- The main arm of a car window lifter: it swings ±50.5° and pushes the glass up through a ball at its tip.
- Datum: main pivot axis, x along the arm, z = 0 on the lower face of the toothed sector that drives it.
- At x = 0: pivot journal 17.8 mm, with a head 25 mm across and 2 mm thick below the arm. The sector's hub has five 5.2 mm holes on a 17.5 mm radius, the first on the x axis, and brings 96 N m.
- At x = 150: a second arm's 23.85 mm journal, root radius 0.6 mm on the upper side. Its flat rings bear on both faces, spaced to suit this arm. Load up to 407 N.
- At x = 300: ball stud, 6 mm shank, seated at z = -4.5 with its ball's centre at -18.5. Load 310 N, up to 50.5° off square to the arm.
- The second arm sweeps past above z = 2.8 and below z = -7.
- Wet door. Yearly need: 50,000.

The ball hangs 14 mm under its seat, so it bends the tip as well as pushing it. At the end of the swing 310 x sin 50.5° = 240 N pulls along the arm, 15 mm from the sheet's middle: 3.6 N m. On a flat tip 20.6 mm wide that gives 262 MPa in 2 mm sheet and 728 MPa in 1.2 mm. I take 2 mm S355 and turn up the edges beside the tip by 3 mm.

The arm widens from 20.6 mm at the tip to 47 mm at the crossing, as the bending grows. A panel raised 2.5 mm stiffens it. The panel also lifts the pivot and crossing to the sector's level, so that the pivot's and rivets' heads stay above the arm's lower face, clear of the second arm.

It is blanked, pressed and pierced. The 24 mm crossing bore is then sized, because it is a bearing, and chamfered 0.6 mm to clear the journal's root. Zinc plating follows.

The model, in CadQuery:

```python
"""Lift arm. Here z = 0 is the lower face of its flat sheet, 4.5 mm below the brief's datum."""

import math
import cadquery as cq

LINK, RIB_H, RIB_R = 150, 2.5, 2.6
ARM_FLANGE = (3, 60, 18.7, 6)
ARM_T = 2
ARM_OUTLINE = [(2 * LINK + 9, 10.3, 10), (LINK, 23.5, 300), (-28, 28.9, 27)]  # x, half width, corner radius
ARM_PANEL_R, ARM_PANEL_W, ARM_TOOL_HOLE = (25.5, 21.2), (20, 13), 80  # raised panel: round pivot and crossing, inner and outer length
CUP_D = 24
CUP_ROOT = 0.6
TIP_HOLE = 6
TOOL_HOLE = 6
PIVOT_D = 18
RIVETS = 5
RIVET_HOLE = 5.2
RIVET_CIRCLE = 17.5


def polar(radius, angle):
    return radius * math.cos(math.radians(angle)), radius * math.sin(math.radians(angle))


def mirrored(corners):
    return [(x, -y, radius) for x, y, radius in reversed(corners)]


def below(height):
    return cq.Workplane("XY", origin=(-100, -150, height - 40)).box(600, 300, 40, centered=False)


def growth(skin, slope):
    """How far a pad's outline moves out from the middle of the sheet to its skin."""
    return skin * math.tan(math.radians(slope / 2))


def raised(outline, skin, rise, slope):
    """A pad with sloping sides and a blended top. All sizes hold in the middle of the sheet."""
    return (
        cq.Workplane("XY", origin=(0, 0, ARM_T / 2 + skin))
        .placeSketch(outline)
        .extrude(rise, taper=90 - slope)
        .faces(">Z")
        .edges()
        .fillet(RIB_R + skin)
    )


def panel_outline(grow):
    inner, outer = ARM_PANEL_W
    tip = 2 * LINK - 10 - outer / 2  # centre of the round end
    return (
        cq.Sketch()
        .circle(ARM_PANEL_R[0] + grow)
        .push([(LINK, 0)])
        .circle(ARM_PANEL_R[1] + grow)
        .push([(LINK / 2, 0)])
        .rect(LINK, inner + 2 * grow)
        .push([((LINK + tip) / 2, 0)])
        .rect(tip - LINK, outer + 2 * grow)
        .push([(tip, 0)])
        .circle(outer / 2 + grow)
        .reset()
        .clean()
        .vertices()
        .filter(lambda v: 0 < v.X < 1.5 * LINK and abs(v.Y) > 1)
        .fillet(45 - grow)
        .reset()
    )


def flange_outline(side, grow):
    across, angle = ARM_FLANGE[2:]
    return (
        cq.Sketch()
        .push([(2 * LINK - 3, side * across)])
        .rect(50 + 2 * grow, 20 + 2 * grow, angle=-side * angle)
        .reset()
        .vertices()
        .fillet(6 + grow)
        .reset()
    )


def lift_arm_form(skin):
    foot = ARM_T / 2 + skin
    form = below(foot).union(raised(panel_outline(growth(skin, 40)), skin, RIB_H, 40))
    # Turns the edges beside the arm's tip; they carry the stud's bending moment past the end of the rib.
    rise, slope = ARM_FLANGE[:2]
    for side in (1, -1):
        form = form.union(raised(flange_outline(side, growth(skin, slope)), skin, rise, slope))
    feet = cq.selectors.BoxSelector((-50, -50, foot - 0.01), (350, 50, foot + 0.01))
    return form.edges(feet).fillet(RIB_R - skin)


def lift_arm_plan():
    corners = ARM_OUTLINE + mirrored(ARM_OUTLINE)
    points = [corner[:2] for corner in corners]
    plan = cq.Sketch().polygon(points + points[:1])
    for x, y, radius in corners:
        plan = plan.reset().vertices(cq.selectors.NearestToPointSelector((x, y, 0))).fillet(radius)
    for x, d in ((0, PIVOT_D), (ARM_TOOL_HOLE, TOOL_HOLE), (LINK, CUP_D), (2 * LINK, TIP_HOLE)):
        plan = plan.reset().push([(x, 0)]).circle(d / 2, mode="s")
    rivet_places = [polar(RIVET_CIRCLE, 360 * n / RIVETS) for n in range(RIVETS)]
    return plan.reset().push(rivet_places).circle(RIVET_HOLE / 2, mode="s").reset()


# The sheet between the two faces of the form, trimmed and pierced to its plan.
sheet = (
    cq.Workplane("XY")
    .placeSketch(lift_arm_plan())
    .extrude(30, both=True)
    .intersect(lift_arm_form(ARM_T / 2))
    .cut(lift_arm_form(-ARM_T / 2))
)

result = (
    sheet.edges(cq.selectors.NearestToPointSelector((LINK, 0, RIB_H + ARM_T)))
    .chamfer(CUP_ROOT)  # clears the root of the cup
)
```
